Each wheel hub of a 14.5 t yard vehicle turns a drum round a bought set of brake shoes. Four wheels and 20 vehicles make 80 drums a year.

Take the inboard face of the hub's flange as datum. The drum is held there by eight M10 threads on a 185 mm circle, and centred on the hub's 152 mm barrel. The shoes suit a 260 mm bore; their linings are 50 mm wide and start 22 mm inboard. A fixed back plate stands 76 mm inboard and must not be touched. The wheel rim leaves a 350 mm circle free.

The brake gives up to 2 kN m per wheel, and a full stop puts about 5 kJ into each drum. Expect rain, grit and a long life of light stops.

Grey iron wears well against linings and damps squeal. At 80 a year, one sand pattern pays where a die would not. The shape is a plain cup with walls of 12 and 13 mm, so the metal cools evenly. It is turned all over and drilled.

The bore is 260 mm, the outside 286 mm, well inside the rim. The drum is 72 mm deep and stops 4 mm short of the back plate. Its mouth has a 1 mm chamfer, so the bore bears on 49 of the lining's 50 mm. A 152.1 mm hole centres it on the hub.

Eight 11 mm holes take the screws. At 2 kN m each screw's share is 2,000 / 0.0925 / 8 = 2.7 kN, which the clamped face carries by friction. The drum weighs about 9 kg, so 5 kJ warm it by only 1 K or so.

The part in CadQuery (millimetres):

```python
"""Brake drum. The inboard face of the hub's flange is at z = 100, and z points outboard."""

import cadquery as cq

FLANGE_W = 100
HUB_BARREL_D = 152
DRUM_D, DRUM_PCD, DRUM_BORE, DRUM_SCREWS = 286, 185, 260, 8

START = 28
WEB = 12
LEAD = 1
bore_r = DRUM_BORE / 2
barrel_r = (HUB_BARREL_D + 0.1) / 2

drum = (
    cq.Workplane("XZ")
    .polyline([
        (DRUM_D / 2, START),
        (DRUM_D / 2, FLANGE_W),
        (barrel_r, FLANGE_W),
        (barrel_r, FLANGE_W - WEB),
        (bore_r, FLANGE_W - WEB),
        (bore_r, START),
    ])
    .close()
    .revolve(360, (0, 0, 0), (0, 1, 0))
)

# a lead-in on each outer corner, leaving the inside corner of the bore sharp
drum = (
    drum.edges("%CIRCLE")
    .filter(lambda e: abs(e.radius() - bore_r) > 0.01 or e.Center().z < START + 1)
    .chamfer(LEAD)
)

screw_holes = (
    cq.Workplane("XY", origin=(0, 0, FLANGE_W - WEB))
    .polarArray(DRUM_PCD / 2, 0, 360, DRUM_SCREWS)
    .circle(11 / 2)
    .extrude(WEB)
)

result = drum.cut(screw_holes)
```
